This is the back half of a sealed outdoor mains enclosure that hangs on a wall plate. 20,000 a year.

Datum: back plane z 0, forward positive; y up from the outer cover's lowest point; x from centre.

- Lid: meets at z 80. Its 1.2 mm tongue reaches 1.8 mm lower, onto a soft ring 3.2 wide and 4 high. Eight M4 screws.
- Circuit board: underside at z 12, holes at x ±80, y 170 and 280, and x ±65.5, y 414.
- Downward cable fittings near y 38: M25 at x ±53.5, z 26, each with a cable clamp at y 64; M12 at x 0, z 37. Beside it, at x -22, z 37, is an M12 membrane vent.
- Leakage sensor: underside of its ears at z 14, holes at x 30.5 and 76.5, y 112.
- Wall plate: face at z -12. Its upper strip, z -3.5 to -1.5, has two upward notches, 9.7 wide, at x ±30, with floors at y 400.6. A lower tab takes an M4 screw upward at x 0, y 24, z 12.
- Hanger bar: steel, 80 x 20 x 2, behind the plate's upper strip, with its front face at z -4. Two 3.5 mm tapping screws at x ±30, y 405 fix it to this part, and it keeps the top on the wall.
- Outer cover: six arms at y 120, 245 and 400, with eyes 8.4 wide, z 56 to 62.
- Load: 350 N down, 275 N pulling the top off the wall.
- IP65, -25 to 40 °C, flame-retardant, insulating.

The shell must insulate, seal and carry the unit, with many fixings on one part. Injection-moulded PC V0 does this in one shot, and 20,000 a year pays for the slide that forms the cable entries.

Walls are 3 mm with 1° draft, rounded 1.5 mm inside, and 2 mm where the sides meet the floor. The seal groove is 4 mm wide with its floor at z 75, so the 4 mm ring stands to z 79 and the tongue at 78.2 squeezes it 20%. The lid's screws go into brass inserts in 10 mm bosses outside the groove, so no screw hole needs sealing.

The foot steps back to give the fittings a nearly level face that looks down, with holes 0.4 mm over thread size. Two 8.5 mm bosses drop into the plate's notches. Their screw holes are blind, as is the lock insert's. Four feet and a 30 mm pad bear on the plate.

Six barbs stand 2 mm into the cover's eyes. They slope 45° on the holding side, so a firm pull frees the cover. Webbed cradles beside the entries seat the cable clamps.

The model, in FreeCAD:

```python
"""Rear shell."""

import math
import FreeCAD as App
import Part
from FreeCAD import Vector

WALL, THIN, DRAFT, FINE_DRAFT, SHUT_OFF = 3, 2.5, 1, 0.6, 3
WALL_R = WALL / 2
PILOT = 2.9
BOSS = 7.5
HEIGHT = 460
FOOT, HIP, SHOULDER = (91.5, 21), (123, 160), (95, 447)  # corners of the outline
THIGH, FLANK = (109.5, 84), (105, 340)  # points on its side arcs
CORNER_R = 10
HIP_R = 350
CLIP_YS = (120, 245, 400)
CLIP_INSET = 2.8
CLIP_W = 14
EYE_Z = 56
BARB, BARB_W, BARB_LEAD_IN, LUG_GAP = 2, 7, 30, 0.45  # from the clip's inner face; the barb holds on a 45 degree ramp, which takes up the tolerance
BARB_Z = EYE_Z + BARB
ROOM_INSET, ROOM_R, FLANGE_INSET, FLANGE_Z, RIM_Z = 22.5, 12, 3.5, 72, 80
GROOVE_W = 4
LID_SCREW_YS, LID_SCREW_OUT, INSERT_BOSS = (22, 150, 300, 443), 13, 10
GLAND_X, GLAND_Y, GLAND_Z, METER_Z, GLAND_PLAY, BAY_Z = 53.5, 38, 26, 37, 0.4, 52
M25, M12 = 25, 12
VENT_X = -22
CLAMP_Y = 64
CLAMP_W = 9
CLAMP_X = 12.5
CLAMP_BORE, CLAMP_GAP, TOOTH_YS, TOOTH_W = 15.5, 5, (-2.2, 2.2), 1.6  # over the teeth, as set on the 17 mm cable; the gap lets it close to 10.5
SENSOR_Y = 112
SENSOR_X = 23
SENSOR_Z = 14
POWER_Y = 160
POWER_Z = 12
POWER_HOLES = [(side * x, y) for x, y in ((80, 10), (80, 120), (65.5, 254)) for side in (-1, 1)]
POWER_PROPS = [(-34.5, 26), (34.5, 26), (0, 145)]
SHEET = 2
WALL_Z = -14
HANGER_Z = -4
HANGER_X = 30
HANGER_Y = 405
TAB_Y = 24
LOCK_Z = 12
FEET = [(x, y) for x in (-43, 43) for y in (100, 315)]
PAD = (0, HEIGHT / 2)
PAD_D = 30


def slope(height, angle):
    """How far a drafted face moves sideways over a height."""
    return height * math.tan(math.radians(angle))


def prism(profile, z0, z1, taper=0):
    """A solid from z0 to z1, narrowing by the draft; profile gives the wire for a narrowing."""
    start = profile(0).translated(Vector(0, 0, z0))
    end = profile(slope(abs(z1 - z0), taper)).translated(Vector(0, 0, z1))
    return Part.makeLoft([start, end], True, True)


def edges_at(piece, z):
    """The edges that lie flat at a height."""
    return [e for e in piece.Edges if abs(e.BoundBox.ZMin - z) < 0.01 and abs(e.BoundBox.ZMax - z) < 0.01]


def level(piece, z):
    """The largest flat face at a height."""
    flat = [f for f in piece.Faces if abs(f.BoundBox.ZMin - z) < 0.01 and abs(f.BoundBox.ZMax - z) < 0.01]
    return max(flat, key=lambda f: f.Area)


def roots(face):
    """The edges of what stands on a face."""
    outer = face.OuterWire
    return [edge for wire in face.Wires if not wire.isSame(outer) for edge in wire.Edges]


def posts(places, d, root, tip, draft=DRAFT):
    """Drafted round bosses, d across at the tip."""
    height = abs(tip - root)
    return [Part.makeCone(d / 2 + slope(height, draft), d / 2, height, Vector(x, y, root), Vector(0, 0, tip - root))
            for x, y in places]


def holes(places, d, z0, z1):
    return [Part.makeCylinder(d / 2, z1 - z0, Vector(x, y, z0)) for x, y in places]


def oblong(w, h, at, top, bottom, taper):
    """A block, w by h at its top, narrowing downwards by the draft."""
    x, y = w / 2, h / 2
    less = slope(top - bottom, taper)
    block = Part.makeWedge(less - x, bottom, less - y, -y, -x, x - less, top, y - less, y, x)
    return block.rotated(Vector(0, 0, 0), Vector(1, 0, 0), 90).translated(Vector(at[0], at[1], 0))


def arc(centre, start, end, turn=1):
    circle = Part.Circle(centre, Vector(0, 0, turn), (start - centre).Length)
    return Part.ArcOfCircle(circle, circle.parameter(start), circle.parameter(end)).toShape()


def toward(a, b, length):
    """The point at a distance from a in the direction of b."""
    return a + (b - a) * (length / (b - a).Length)


def meet(a, ra, b, rb, near):
    """The point, nearest to a given one, where two circles cross."""
    gap = (b - a).Length
    along = (gap ** 2 + ra ** 2 - rb ** 2) / (2 * gap)
    across = math.sqrt(ra ** 2 - along ** 2)
    u = (b - a) * (1 / gap)
    v = Vector(-u.y, u.x, 0)
    return min((a + u * along + v * across, a + u * along - v * across), key=lambda p: (p - near).Length)


def outline(inset=0, corner=None):
    """The cover seen from the front."""
    left = lambda p: (-p[0], p[1])
    corner = corner or CORNER_R - inset
    hip = HIP_R - inset
    corners = [Vector(*p) for p in (FOOT, HIP, SHOULDER, left(SHOULDER), left(HIP), left(FOOT))]
    middles = [Vector(*p) for p in ((0, 0), THIGH, FLANK, (0, HEIGHT), left(FLANK), left(THIGH))]
    bends = (1, 1, -1, 1, -1, 1)  # the flanks are hollow
    radii = (corner, hip, corner, corner, hip, corner)

    sides = []
    for i in range(6):
        circle = Part.Circle(corners[i - 1], middles[i], corners[i])
        sides.append((circle.Center, circle.Radius - bends[i] * inset))

    rounds = []
    for i in range(6):
        j = (i + 1) % 6
        (a, ra), (b, rb) = sides[i], sides[j]
        centre = meet(a, ra - bends[i] * radii[i], b, rb - bends[j] * radii[i], corners[i])
        rounds.append((centre, toward(a, centre, ra), toward(b, centre, rb)))

    edges = []
    for i in range(6):
        centre, start, end = rounds[i]
        edges.append(arc(sides[i][0], rounds[i - 1][2], start, bends[i]))
        edges.append(arc(centre, start, end))
    return Part.Wire(edges)


def room(grow=0):
    """The sealed room at the shell's rim."""
    return outline(ROOM_INSET - grow, ROOM_R + grow)


def crossings(wire, y):
    """The points of an outline at a height, each with the direction out of it."""
    found = []
    for edge in wire.Edges:
        centre, radius = edge.Curve.Center, edge.Curve.Radius
        if abs(y - centre.y) >= radius:
            continue
        reach = math.sqrt(radius ** 2 - (y - centre.y) ** 2)
        for x in (centre.x - reach, centre.x + reach):
            p = Vector(x, y, 0)
            if edge.distToShape(Part.Vertex(p))[0] < 1e-5:
                out = p - centre
                found.append((p, out if out.x * p.x > 0 else out * -1))
    return found


def on_flange(heights, out):
    wire = room(out)
    return [(p.x, p.y) for y in heights for p, _ in crossings(wire, y)]


LID_SCREWS = on_flange(LID_SCREW_YS, LID_SCREW_OUT)
CLIPS = [App.Placement(p, App.Rotation(Vector(0, 0, 1), math.degrees(math.atan2(out.y, out.x))))  # on the skirt's edge, x outward
         for y in CLIP_YS for p, out in crossings(outline(CLIP_INSET), y)]
CLAMP_SCREWS = [(-CLAMP_X, 0), (CLAMP_X, 0)]
HANGER_SCREWS = [(-HANGER_X, HANGER_Y), (HANGER_X, HANGER_Y)]
SENSOR_SCREWS = [(GLAND_X + x, SENSOR_Y) for x in (-SENSOR_X, SENSOR_X)]
BOX_CLAMPS = [Vector(x, CLAMP_Y, GLAND_Z) for x in (GLAND_X, -GLAND_X)]
GLANDS = [Vector(x, GLAND_Y, GLAND_Z) for x in (GLAND_X, -GLAND_X)]
METER_GLAND = Vector(0,
                     GLAND_Y - (METER_Z - GLAND_Z) * math.sin(math.radians(DRAFT)),
                     GLAND_Z + (METER_Z - GLAND_Z) * math.cos(math.radians(DRAFT)))
VENT = METER_GLAND + Vector(VENT_X, 0, 0)
ENTRIES = [(GLANDS[0], M25), (GLANDS[1], M25), (METER_GLAND, M12), (VENT, M12)]


def gland_bay(grow):
    """The step in the shell's foot in which the glands stand."""
    top = BAY_Z + grow
    face = lambda z: Vector(-HEIGHT, GLAND_Y + grow - slope(z - GLAND_Z, DRAFT), z)
    points = [face(-BAY_Z), face(top),
              Vector(-HEIGHT, -GLAND_Y, top + slope(2 * GLAND_Y, DRAFT)),
              Vector(-HEIGHT, -GLAND_Y, -BAY_Z)]
    bay = Part.Face(Part.makePolygon(points + points[:1])).extrude(Vector(2 * HEIGHT, 0, 0))
    corner = face(top) + Vector(HEIGHT, 0, 0)
    return bay.makeFillet(WALL_R + grow, [e for e in bay.Edges if (e.CenterOfMass - corner).Length < 0.01])


def touches(edge, piece):
    """Whether the middle of an edge lies on a solid's surface."""
    middle = edge.valueAt((edge.FirstParameter + edge.LastParameter) / 2)
    return piece.Shells[0].distToShape(Part.Vertex(middle))[0] < 0.01


def shell_body(inset):
    tip = WALL_Z + SHEET + inset
    body = prism(lambda less: room(WALL - inset - less), RIM_Z, inset, DRAFT)
    body = body.makeFillet(5 - inset, edges_at(body, inset))
    body = body.fuse(posts([PAD], PAD_D - 2 * inset, inset, tip, 3)[0]).removeSplitter()  # bears on the wall plate
    body = body.makeFillet(WALL_R + inset, roots(level(body, inset)))
    body = body.makeFillet(WALL_R + WALL - inset, edges_at(body, tip))
    bay = gland_bay(inset)
    stepped = body.cut(bay)
    if inset:
        stepped = stepped.makeFillet(WALL_R, [e for e in stepped.Edges if touches(e, bay) and touches(e, body)])
    return stepped


def cradle(depth):
    """The seat under a cable clamp, a web under each tooth; the cable runs along y."""
    top = -CLAMP_GAP / 2
    pieces = posts(CLAMP_SCREWS, BOSS, -depth, top, FINE_DRAFT)
    for y in TOOTH_YS:
        pieces.append(oblong(2 * CLAMP_X, TOOTH_W, (0, y), top, -depth, -FINE_DRAFT))
    for place in CLAMP_SCREWS:  # ribs against the cable's pull
        pieces.append(oblong(1.8, 16, place, -6, -depth, -FINE_DRAFT))
    seat = pieces[0].multiFuse(pieces[1:]).removeSplitter()
    bore = Part.makeCylinder(CLAMP_BORE / 2, 2 * CLAMP_W, Vector(0, -CLAMP_W, 0), Vector(0, 1, 0))
    return seat.cut([bore] + posts(CLAMP_SCREWS, PILOT - 0.3, top, -depth, FINE_DRAFT))


def barb():
    """A lug under the flange's edge. Its barb slopes both ways, so that a firm pull frees the cover."""
    rise = BARB + LUG_GAP
    profile = [(-2, BARB_Z - BARB - 2), (BARB, BARB_Z),
               (-LUG_GAP, BARB_Z + rise / math.tan(math.radians(BARB_LEAD_IN))),
               (-LUG_GAP - 0.15, FLANGE_Z), (-2, FLANGE_Z)]
    points = [Vector(x, -BARB_W, z) for x, z in profile]
    lug = Part.Face(Part.makePolygon(points + points[:1])).extrude(Vector(0, 2 * BARB_W, 0))
    # the lug's ends, drafted from the barb's height
    low, high = BARB_Z - 10, FLANGE_Z + 5
    half = lambda z: BARB_W / 2 + slope(z - BARB_Z, SHUT_OFF)
    points = [Vector(-5, -half(low), low), Vector(-5, half(low), low),
              Vector(-5, half(high), high), Vector(-5, -half(high), high)]
    lug = lug.common(Part.Face(Part.makePolygon(points + points[:1])).extrude(Vector(10, 0, 0)))
    back = oblong(THIN, CLIP_W, (-2 * LUG_GAP - THIN / 2, 0), FLANGE_Z, EYE_Z - 2, FINE_DRAFT)
    return lug.fuse(back).removeSplitter()


board = [(x, POWER_Y + y) for x, y in POWER_HOLES]

# shell, flange and rim
flange = prism(lambda less: outline(FLANGE_INSET + less), FLANGE_Z, FLANGE_Z + WALL, DRAFT)
rim = prism(lambda less: room(WALL + GROOVE_W + 2 - less), FLANGE_Z + WALL, RIM_Z, DRAFT)
shell = shell_body(0).multiFuse([flange, rim]).removeSplitter()
shell = shell.makeFillet(WALL_R, roots(level(shell, FLANGE_Z)))
shell = shell.multiFuse(posts(LID_SCREWS, INSERT_BOSS, FLANGE_Z + WALL, RIM_Z)
                        + posts(LID_SCREWS, INSERT_BOSS, FLANGE_Z, RIM_Z - 12)).removeSplitter()

# seal groove and cavity
seal_track = prism(lambda less: room(WALL + GROOVE_W - less), RIM_Z, FLANGE_Z + WALL, DRAFT).cut(
    prism(lambda less: room(WALL + less), RIM_Z, FLANGE_Z + WALL, DRAFT))
shell = shell.cut(seal_track)
shell = shell.cut(shell_body(WALL))

# lugs, bosses and cable seats
lug = barb()
seat = cradle(GLAND_Z - WALL)
added = [lug.transformed(clip.toMatrix()) for clip in CLIPS]
added += posts(board, BOSS, WALL - 1, POWER_Z)
added += posts(SENSOR_SCREWS, BOSS, WALL - 1, SENSOR_Z)
added += posts([(x, POWER_Y + y) for x, y in POWER_PROPS], WALL, WALL, POWER_Z)
added += [seat.translated(place) for place in BOX_CLAMPS]
added += posts(FEET, INSERT_BOSS, 0, WALL_Z + SHEET)
added += posts(HANGER_SCREWS, BOSS + 1, 0, HANGER_Z)
added += posts(HANGER_SCREWS, BOSS, WALL, HANGER_Z + 14)
lock_length = GLAND_Y + 1 - TAB_Y
added.append(Part.makeCone(INSERT_BOSS / 2 + slope(lock_length, DRAFT), INSERT_BOSS / 2, lock_length,
                           Vector(0, GLAND_Y + 1, LOCK_Z), Vector(0, -1, 0)))
shell = shell.multiFuse(added).removeSplitter()

# screw holes and cable entries
removed = holes(LID_SCREWS, 5, RIM_Z - 10, RIM_Z)
removed += holes(board, PILOT, WALL, POWER_Z)
removed += holes(SENSOR_SCREWS, PILOT, WALL, SENSOR_Z)
removed += posts(FEET, 6, WALL_Z + SHEET, 0)
removed += posts(HANGER_SCREWS, PILOT - 0.2, HANGER_Z, HANGER_Z + 12, FINE_DRAFT)
removed.append(Part.makeCylinder(5 / 2, 9, Vector(0, TAB_Y, LOCK_Z), Vector(0, 1, 0)))
removed.append(Part.makeCone(4.6 / 2 + slope(GLAND_Y - TAB_Y, FINE_DRAFT), 4.6 / 2, GLAND_Y - TAB_Y,
                             Vector(0, TAB_Y, LOCK_Z), Vector(0, 1, 0)))
for place, d in ENTRIES:
    removed.append(Part.makeCylinder((d + GLAND_PLAY) / 2, WALL + 2, place - Vector(0, 1, 0), Vector(0, 1, 0)))
shell = shell.cut(removed).removeSplitter()

result = shell
Part.show(result)
```
